This lower suspension arm joins a front wheel's hub to the gearbox of a 2.3 kg radio-controlled truck, and the same part must serve left and right. Take the inner 3 mm hinge pin as datum, with v along it toward the bumper: the gearbox fills v = -11.3 to 13.8 mm and a tie plate starts at v = 23, and the pin's retaining clip sits at v = -20.3. A parallel 3 x 28 mm pin, 86 mm out and centred on v = 0, carries a hub 14.6 mm wide, which reaches 18.5 mm inward from that pin. Two shock absorbers stand on balls with 6.8 mm long sleeves, at v = -10.2 and 20.8, 56 mm out, on M3 x 12 set screws; a second position at 50 mm is wanted. The arm swings from 18 degrees below level to 11.5 above, in grit and stones. Landings put 125 N upward on the outer pin with the shocks shut. Make 100,000 a year.

One part for both sides means that the arm must work upside down. I make it the same above and below its middle plane, which is also the mould's parting; only shallow ejector marks differ.

Glass-filled nylon, injection moulded, gives the stiffness and forms every pocket in one shot. The web is 5.8 mm thick and swells to 7 mm barrels round the pins. Windows leave a braced frame of fairly even ribs.

At the root, two legs straddle the gearbox with 0.2 mm at each side, and a 6 mm collar stops 0.2 mm short of the tie plate. The outer fork is 15 mm wide for the hub. Its narrower prong, 6.5 mm wide with shallow recesses, is among the weakest places: 62.5 N x 20 mm / 24 mm³ gives 52 MPa, about half the strength of moist material.

The shock pockets are 7 mm wide. Holes of 2.5 mm at 56 and 50 mm let the set screws form their own thread. Side cores make all the bores.

The model, in build123d:

```python
"""Front arm."""

from build123d import *

DRAFT = 1
SIDES = (1, -1)
TAP_DRILL = 2.5  # M3
LEAD = 0.4
PIN = 3
ARM_L = 86
ARM_T = 7
ARM_WEB = 5.8
ARM_ROOT, COLLARS = (-18, -11.5, 14, 20.5), (-20.3, 22.8)
FORK, POCKET_V, POCKET_W, SHOCK_HOLES = 7.5, (-10.2, 20.8), 7, (56, 50)
ARM_END = ARM_L + ARM_T / 2
ARMS = {
    "front": dict(
        inboard=[(38, -15.8, 60), (62.5, -16.8, 2), (66, -14, 3)], outboard=[(81, 14, 8), (66, 20, 1.5), (65.5, 27.3, 2), (44, 27.5, 6), (22, 20.5, 8)], throat=64.5, pocket=(44, 62.5), shock=SHOCK_HOLES[0],
        marks=[(27, -2.2), (45.5, 16), (38, -13.2)],
        windows=[[(10, -13.2, 1), (35, -11.8, 1), (10, 11.5, 1)], [(11, 16.6, 1), (21, 16.2, 3), (40.8, 22.3, 1.5), (41.5, 14.2, 2), (26, 1.2, 1.5)],
                 [(28.5, -1.5, 1), (40.3, -12, 1.2), (40.3, -3.6, 0.8), (48.5, -3.6, 1), (48.5, 1.2, 0.8), (61, 1.2, 1), (61, 10, 1), (48.5, 10, 0.8), (48.5, 14.8, 1.2)]],
        recesses=[[(50.5, -4.7, 1), (62, -4.7, 1), (62, -0.6, 1), (50.5, -0.6, 1)], [(50.5, 11.8, 1), (63, 11.8, 2), (66, 9.2, 2), (80, 9.2, 1), (80, 12.6, 1), (67.5, 12.6, 2), (64, 15.6, 2), (50.5, 15.6, 1)],
                  [(66, -12.3, 1), (80, -12.3, 1), (80, -9.2, 1), (66, -9.2, 1)]]),
    "rear": dict(
        inboard=[(36, -15.8, 60), (62.5, -16.8, 2), (66, -14, 3)], outboard=[(76, 14, 8), (64.5, 20, 1.5), (64, 27, 2), (43, 27.3, 6), (20, 20.5, 8)], throat=72.5, pocket=(42, 61.5), shock=SHOCK_HOLES[1],
        marks=[],
        windows=[[(9.3, -13.2, 1), (33.5, -11.8, 1), (9.3, 11.3, 1)], [(10.5, 16.6, 1), (20, 16.2, 3), (39, 22.2, 1.5), (40, 14, 2), (25, 1.2, 1.5)],
                 [(27.5, -1.7, 1), (39, -12.2, 1.2), (39, -3.4, 0.8), (47.5, -3.4, 1), (47.5, 13, 1), (45, 13, 1)], [(51, 0.3, 1), (69, 0.3, 1), (69, 8.6, 1), (51, 8.6, 1)]],
        recesses=[[(51, -4.9, 1), (69, -4.9, 1), (69, -1.5, 1), (51, -1.5, 1)], [(50, 11, 1), (80, 9.8, 1), (80, 12.6, 1), (72, 13.2, 2), (64, 15.2, 2), (50, 15.2, 1)],
                  [(66, -12.3, 1), (80, -12.3, 1), (80, -9.2, 1), (66, -9.2, 1)]])}
FOOT_SCREW_L = 12
RECESS = 1
EJECTOR_MARK = (2.8, 0.2)
ABOUT_X = Plane.YZ
CUT = Mode.SUBTRACT


def outline(points, mode=Mode.ADD):
    """A closed outline in the open sketch."""
    with BuildLine() as line:
        FilletPolyline([p[:2] for p in points], radius=[p[2] if len(p) > 2 else 0 for p in points], close=True)
    face = Face(line.wire())
    add(face if face.normal_at().Z > 0 else -face, mode=mode)


def bar(a, b, width, mode=Mode.ADD):
    """A strip with round ends from a to b in the open sketch."""
    SlotCenterPoint(((a[0] + b[0]) / 2, (a[1] + b[1]) / 2), b, width, mode=mode)


def discs(d, *centres, mode=Mode.ADD):
    with Locations(*centres):
        Circle(d / 2, mode=mode)


def drawn(part, *heights, draft=DRAFT, mode=Mode.ADD):
    """Extrudes the last sketch by each height, its walls leaning in by the draft."""
    solids = []
    for face, plane in zip(part.pending_faces, part.pending_face_planes):
        for height in heights:
            prism = Solid.extrude(face, plane.z_dir * height)
            walls = [f for f in prism.faces() if abs(f.normal_at().dot(plane.z_dir)) < 1e-6]
            solids.append(prism.draft(walls, Plane(face.center(), z_dir=plane.z_dir * height), draft))
    part.pending_faces, part.pending_face_planes = [], []
    add(solids, mode=mode)


def revolved(profile, about=Plane.XY, mode=Mode.ADD):
    """Revolves an outline of (radius, height) about the plane's normal."""
    with BuildSketch(Plane(about.origin, about.x_dir, -about.y_dir)) as section:
        outline(profile)
    revolve(section.sketch, Axis(about.origin, about.z_dir), mode=mode)


def rod(d, start, end):
    run = Vector(end) - Vector(start)
    return Solid.make_cylinder(d / 2, run.length, Plane(start, z_dir=run))


def holes(*bores):
    """Round holes, each as (diameter, from, to)."""
    add([rod(*bore) for bore in bores], mode=CUT)


def lead_ins(d, *mouths):
    """Chamfers at the mouths of holes, each as (place, way in)."""
    for at, into in mouths:
        revolved([(0, -0.1), (d / 2 + LEAD + 0.1, -0.1), (d / 2 - 0.2, LEAD + 0.2), (0, LEAD + 0.2)], Plane(at, z_dir=into), CUT)


ARM_MOUTHS = [((v, u, 0), (-s, 0, 0)) for u, ends in ((0, COLLARS), (ARM_L, (-14, 14))) for v, s in zip(ends, (-1, 1))]
ARM_BORES = [(PIN + 0.1, (s * 30, u, 0), (0, u, 0)) for u in (0, ARM_L) for s in SIDES]
ARM_BORES += [(TAP_DRILL, (s * 30, u, 0), (v - s * (FOOT_SCREW_L / 2 + 0.5), u, 0)) for u in SHOCK_HOLES for v, s in zip(POCKET_V, (-1, 1))]
kind = "front"

size, (a, b, c, d), r = ARMS[kind], ARM_ROOT, ARM_T / 2
turned = lambda points: [(v, u, *radius) for u, v, *radius in points]
with BuildPart() as arm:
    with BuildSketch():
        outline(turned([(-r, a), (8, a), *size["inboard"], (ARM_END, -14), (ARM_END, -FORK, 1), (size["throat"], -FORK, 1), (size["throat"], FORK, 1), (ARM_END, FORK, 1), (ARM_END, 14), *size["outboard"],
                        (-r, d), (-r, c), (5.5, c, 1), (5.5, b, 1), (-r, b)]))
        for window in size["windows"]:
            outline(turned(window), CUT)
        with Locations(*[(v, sum(size["pocket"]) / 2) for v in POCKET_V]):
            RectangleRounded(POCKET_W, size["pocket"][1] - size["pocket"][0], 1.2, mode=CUT)
    drawn(arm, r, -r, draft=1.5)
    with BuildSketch(ABOUT_X):  # a barrel about each pin
        bar((0, 0), (ARM_L, 0), ARM_WEB)
        discs(ARM_T, (0, 0), (ARM_L, 0))
    extrude(amount=30, both=True, mode=Mode.INTERSECT)
    add([rod(6, (COLLARS[0], 0, 0), (a + 1, 0, 0)), rod(6, (COLLARS[1], 0, 0), (d - 1, 0, 0))])
    for s in SIDES:
        with BuildSketch(Plane.XY.offset(s * ARM_WEB / 2)):
            for recess in size["recesses"]:
                outline(turned(recess))
        drawn(arm, -s * RECESS, draft=3, mode=CUT)
    holes(*ARM_BORES, *[(EJECTOR_MARK[0], (v, u, -r), (v, u, EJECTOR_MARK[1] - ARM_WEB / 2)) for u, v in size["marks"]])
    lead_ins(PIN + 0.1, *ARM_MOUTHS)

result = arm.part
```
